Between a 42 mm square NEMA 17 motor and its round planetary gearbox goes a connecting piece, 30,000 a year, that keeps the two coaxial, holds grease in and fits a 43 mm square pocket, at up to 70 °C. The motor's front face, the datum, has a 21.98 mm pilot 2 mm high, four M3 threads on a 31 mm square with 4 mm of depth free, and a turning 10 mm pinion hub in the middle; 5.5 mm ahead lies the end of the gearbox's 36 mm barrel, with a 25 mm register 1.35 mm deep that also houses a loose 0.3 mm washer. Four M2.5 screws on a 29.5 mm circle, one toward each side of the square, reach 4.5 mm past the barrel's end and are tightened to 0.7 N m, and the piece must pass on 4 / 5.18 = 0.77 N m of torque.

The motor's screws lie outside the barrel and the gearbox's inside it, so a plate takes both patterns. Die casting in A380 forms its outline, screw recesses and hollows at this volume; the end faces, fits and threads are machined.

- **Centring:** a 22 mm recess takes the motor's pilot and a 24.98 mm spigot enters the barrel, each with 0.02 mm of play on the diameter. The recess is 2.3 mm deep, so the flat faces meet before the pilot bottoms.
- **Spigot height:** 0.8 mm leaves 1.35 - 0.8 = 0.55 mm for the washer.
- **Gearbox screws:** they engage 4.5 mm of thread, 1.8 diameters, in the 5.5 mm plate.
- **Motor screws:** their heads sink 3 mm, leaving 2.5 mm beneath. An M3 x 6 then engages 3.5 mm, within the free 4 mm.
- **Hollows:** four arcs, 3 mm deep, thin the metal between the M2.5 threads to 2.5 mm, like that under the heads, so the casting cools more evenly.
- **Centre hole:** at least 10.9 mm across, it clears the turning hub.

The part in FreeCAD (millimetres):

```python
"""Adapter."""

import FreeCAD as App
import Part
from FreeCAD import Vector
from math import atan2, cos, degrees, radians, sin, sqrt, tan

FRAME = 42
CAP_CORNER_D = 54.5
PILOT_D = 22
TIE_PITCH = 31
PLAY = 0.02
LEAD_IN = 0.2
DRAFT, CORE_DRAFT, STOCK, CAST_R = 1, 3, 0.4, 0.8  # die castings
SHAFT_HOLE = 11
M3_CLEAR = 3.4
HEAD_D = 6.2
ADAPTER_HEAD_DEPTH = 3
ADAPTER_T = 5.5
EDGE = 0.3
SPIGOT_D = 25
SPIGOT_H = 0.8
PILOT_RECESS = 2.3
CORING_W, CORING_ARC, CORING_DEPTH = 4, 44, 3
CASE_PCD = 29.5
CASE_M = 2.5
UP = Vector(0, 0, 1)


def polar(r, angle):
    return r * cos(radians(angle)), r * sin(radians(angle))


TIE_HOLES = [(x * TIE_PITCH / 2, y * TIE_PITCH / 2) for x, y in ((1, 1), (-1, 1), (-1, -1), (1, -1))]
CASE_HOLES = [polar(CASE_PCD / 2, a) for a in range(0, 360, 90)]


def disc(d, z0, z1, x=0, y=0):
    """A round boss or hole between two heights."""
    return Part.makeCylinder(d / 2, z1 - z0, Vector(x, y, z0))


def drafted(d, z0, z1, x=0, y=0):
    """A boss or cored hole with draft, d across at z0 and narrowing toward z1."""
    length = abs(z1 - z0)
    return Part.makeCone(d / 2, d / 2 - length * tan(radians(CORE_DRAFT)), length,
                         Vector(x, y, z0), Vector(0, 0, z1 - z0))


def countersink(d, z0, z1):
    """A 90 degree cone, d across at z0 and narrowing toward z1."""
    length = abs(z1 - z0)
    return Part.makeCone(d / 2, d / 2 - length, length, Vector(0, 0, z0), Vector(0, 0, z1 - z0))


def sector(x, y, r, z0, z1, draft, start, sweep):
    """Part of a drafted cone about (x, y), from the angle start, with radius r at z0."""
    base = Vector(x, y, z0)
    cone = Part.makeCone(r, r - (z1 - z0) * tan(radians(draft)), z1 - z0, base, UP, sweep)
    return cone.rotated(base, UP, start)


def frame_block(corner_d, z0, z1):
    """The square frame with round corners, drafted, full size at z0."""
    half = FRAME / 2
    inset = (z1 - z0) * tan(radians(DRAFT))
    # centre of the 1 mm rounding between a flat and the corner arc
    x = half - 1
    y = sqrt((corner_d / 2 - 1) ** 2 - x ** 2)
    angle = degrees(atan2(y, x))

    section = Part.makePolygon([
        Vector(-half, -y, z0), Vector(half, -y, z0),
        Vector(half - inset, -y, z1), Vector(-half + inset, -y, z1),
        Vector(-half, -y, z0)])
    bar = Part.Face(section).extrude(Vector(0, 2 * y, 0))
    corner = [
        sector(0, 0, corner_d / 2, z0, z1, DRAFT, angle, 90 - 2 * angle),
        sector(x, y, 1, z0, z1, DRAFT, 0, angle),
        sector(y, x, 1, z0, z1, DRAFT, 90 - angle, angle),
    ]
    pieces = [bar.rotated(Vector(), UP, 90)]
    for turn in range(0, 360, 90):
        pieces += [piece.rotated(Vector(), UP, turn) for piece in corner]
    return bar.multiFuse(pieces).removeSplitter()


def round_floor(core, z):
    """Fillets the floor that a core leaves in a cast pocket."""
    return core.makeFillet(CAST_R, [e for e in core.Edges if e.BoundBox.ZMin > z - 0.01])


def arc_core(z0, z1):
    """A drafted core along an arc centred on +x, CORING_W wide at z0."""
    r, w = CASE_PCD / 2, CORING_W / 2
    inset = (z1 - z0) * tan(radians(CORE_DRAFT))
    section = Part.makePolygon([
        Vector(r - w, 0, z0), Vector(r + w, 0, z0),
        Vector(r + w - inset, 0, z1), Vector(r - w + inset, 0, z1),
        Vector(r - w, 0, z0)])
    end = CORING_ARC / 2
    ring = Part.Face(section).rotated(Vector(), UP, -end).revolve(Vector(), UP, CORING_ARC)
    caps = [
        sector(*polar(r, end), w, z0, z1, CORE_DRAFT, end, 180),
        sector(*polar(r, -end), w, z0, z1, CORE_DRAFT, 180 - end, 180),
    ]
    return ring.multiFuse(caps).removeSplitter()


def adapter_casting():
    top = ADAPTER_T + SPIGOT_H
    plate = frame_block(CAP_CORNER_D, -STOCK, ADAPTER_T + STOCK)
    plate = plate.fuse(drafted(SPIGOT_D + 2 * STOCK, ADAPTER_T, top + STOCK)).removeSplitter()

    recess = drafted(PILOT_D - 2 * STOCK, -STOCK, PILOT_RECESS - STOCK)
    cores = [round_floor(recess, PILOT_RECESS - STOCK)]
    # cored out between the case screws
    coring = round_floor(arc_core(-STOCK, CORING_DEPTH), CORING_DEPTH)
    for diagonal in range(45, 360, 90):
        cores.append(coring.rotated(Vector(), UP, diagonal))
    cores.append(drafted(SHAFT_HOLE + STOCK, PILOT_RECESS - STOCK, top + STOCK))
    for x, y in TIE_HOLES:
        cores.append(drafted(HEAD_D, ADAPTER_T + STOCK, ADAPTER_T - ADAPTER_HEAD_DEPTH, x, y))
        cores.append(drafted(M3_CLEAR + STOCK, -STOCK, ADAPTER_T - ADAPTER_HEAD_DEPTH, x, y))
    for core in cores:
        plate = plate.cut(core)
    return plate.removeSplitter()


plate = disc(2 * FRAME, 0, ADAPTER_T)  # what facing leaves of the casting
plate = plate.fuse(disc(SPIGOT_D - PLAY, ADAPTER_T, ADAPTER_T + SPIGOT_H)).removeSplitter()
plate = plate.makeChamfer(LEAD_IN, [e for e in plate.Edges if e.BoundBox.ZMin > ADAPTER_T + SPIGOT_H - 0.01])
plate = plate.common(adapter_casting()).removeSplitter()

face = [f for f in plate.Faces
        if f.BoundBox.ZMin > ADAPTER_T - 0.01 and f.BoundBox.ZMax < ADAPTER_T + 0.01][0]
plate = plate.makeChamfer(EDGE, face.OuterWire.Edges)

plate = plate.cut(disc(PILOT_D, 0, PILOT_RECESS))  # takes the NEMA 17 pilot
plate = plate.cut(countersink(PILOT_D + 2 * LEAD_IN, 0, PILOT_RECESS))
for x, y in CASE_HOLES:
    plate = plate.cut(disc(CASE_M, 0, ADAPTER_T, x, y))

result = plate.removeSplitter()
Part.show(result)
```
